Four uprights carry a robot arm above a mobile base. They stand at the corners of a rectangle, 235 x 478 mm between centres. Each stands between two flat steel bars whose facing surfaces are 815 mm apart, and carries steel cross rails.

Sheet panels lie against the outer face on the 235 mm direction. They are fixed with M4 screws at 327, 550 and 773 mm above the foot, on the post's centre line, and only the outside can be reached.

If a brake in the arm slips, it puts 530 N m into the four posts, as bending or as twist. With the weight above, that makes up to 1.4 kN along one post, or 500 N across its head. Keep within 50 x 50 mm. Indoors, 200 a year.

A closed section resists bending in both directions and gives flat faces for rails and panels, so I saw the post from 40 x 40 x 4 square tube in S235. It is 815 mm long, with square ends for welding.

Twist is the harder load. About 550 mm² of steel carries 1.4 kN at 2.5 MPa. But if the rails gave no help, 500 N at the head would bend the foot with 408 N m. On 5,800 mm³ that is 70 MPa, or up to 100 across the corners, well under the 235 MPa yield.

The 4 mm wall earns its place at the panels. It takes an M4 thread directly, with more than five pitches, so nobody has to reach a nut inside the tube. The three threads go through the outer wall only. They are tapped after the tower is welded, so that heat does not move them.

The model, in CadQuery:

```python
"""Tower post."""

import cadquery as cq

DECK_Z = 225
ROOF_TOP = 1090
DECK_T = 10
DECK_TOP = DECK_Z + DECK_T
WIDE_SCREW_Z = (572, 795, 1018)
POST = 40
POST_WALL = 4
POST_RADIUS = 6
BAR_T = 10
ROOF_T = 20
POST_LOW, POST_HIGH = DECK_TOP + BAR_T, ROOF_TOP - ROOF_T - BAR_T

long = POST_HIGH - POST_LOW
holes = [z - POST_LOW for z in WIDE_SCREW_Z]
d = 4

bore = (
    cq.Workplane("XY")
    .rect(POST - 2 * POST_WALL, POST - 2 * POST_WALL)
    .extrude(long)
    .edges("|Z")
    .fillet(POST_RADIUS - POST_WALL)
)
screw_holes = (
    cq.Workplane("YZ", origin=(-POST / 2, 0, 0))
    .pushPoints([(0, z) for z in holes])
    .circle(d / 2)
    .extrude(POST_WALL)
)

tube = (
    cq.Workplane("XY")
    .rect(POST, POST)
    .extrude(long)
    .edges("|Z")
    .fillet(POST_RADIUS)
    .cut(bore)
    .cut(screw_holes)
)

result = tube
```
